- Job: the top of a pipette's push button. The thumb presses it, and finger and thumb turn it to set the volume.
- It sits on a hollow round knob. Datum: the knob's flat top face, on its axis.
- The knob is 13.0 mm across at the top and widens to a bead of 14.08 mm at 3.0 mm below the datum. It falls back to 13.4 mm at 3.4 mm below. The head ends 6.0 mm below.
- A slot 1.4 mm wide and 1.8 mm deep crosses the knob's top face.
- Press: up to 25 N. Turning: up to 30 N mm, in gloves.
- Wiped with 70% ethanol.
- Yearly need: 50,000.

The cap has to carry a press and a small torque, and hold on a bead that is already there. PP suits this: it resists ethanol and stretches enough to be stripped off a moulding core. The undercut is 0.34 mm on a radius of 6.7, about 5%.

The inside follows the knob's bead, with a wider mouth to lead it on. Its ceiling rests on the knob's top, so the press does not load the bead. A rib 1.2 mm wide and 1.8 mm deep fills the slot and takes the torque. At 6 mm from the axis, 30 N mm is 2.5 N on each side.

Outside it is 17 mm across and 7 mm high, with a domed top and a 2.5 mm edge radius for the thumb. Eight flutes 0.45 mm deep give gloves a hold and leave about 1 mm of wall over the bead. They carry draft, so the cap leaves the mould in a straight pull.

The part in build123d (millimetres):

```python
"""Cap. Its open end lies at z = 0, and the datum, the knob's top face, at z = 5.3.

CAP_Z, BEAD_Z and HEAD_TOP are heights over the pipette's nose; only their differences shape the cap.
"""

from math import radians, tan
from build123d import *

DRAFT = 0.6
TAPER = tan(radians(DRAFT))
ON_BASE = (Align.CENTER, Align.CENTER, Align.MIN)
CAP_Z, CAP_R, CAP_H, FLUTES, FLUTE_R, FLUTE_DEPTH = 233, 8.5, 7, 8, 30, 0.45
HEAD_R = 6.7
BEAD_Z, BEAD_R, HEAD_TOP, KEY_W, KEY_H = 235.3, 7.04, 238.3, 1.2, 1.8


def profile(*points):
    """A face in the XZ plane, to be revolved or extruded."""
    return Face(Wire.make_polygon([(x, 0, z) for x, z in points]))


def bead(base):
    """The snap bead that knob and cap share; its back slopes so that the cap strips off its core"""
    return [(HEAD_R, BEAD_Z - 0.4 - base), (BEAD_R, BEAD_Z - base), (HEAD_R - 0.2, HEAD_TOP - base)]


with BuildPart() as cap:
    with BuildSketch(Plane.XZ) as half:
        with BuildLine():
            side = Polyline((0, CAP_H), (0, 0), (CAP_R, 0), (CAP_R - 0.1, CAP_H - 0.7))
            TangentArc(side @ 0, side @ 1, tangent=(1, 0))
        make_face()
        fillet(half.vertices().sort_by(Axis.X)[-2], 2.5)
    revolve(axis=Axis.Z)
    with PolarLocations(CAP_R + FLUTE_R - FLUTE_DEPTH, FLUTES):
        Cone(FLUTE_R, FLUTE_R + CAP_H * TAPER, CAP_H, align=ON_BASE, mode=Mode.SUBTRACT)
    revolve(profile((0, 0), (HEAD_R + 0.3, 0), (HEAD_R, 0.5), *bead(CAP_Z), (0, HEAD_TOP - CAP_Z)), Axis.Z, mode=Mode.SUBTRACT)
    with Locations((0, 0, HEAD_TOP - CAP_Z - KEY_H)):  # the rib that turns the knob
        Box(2 * BEAD_R, KEY_W, KEY_H, align=ON_BASE)

result = cap.part
```
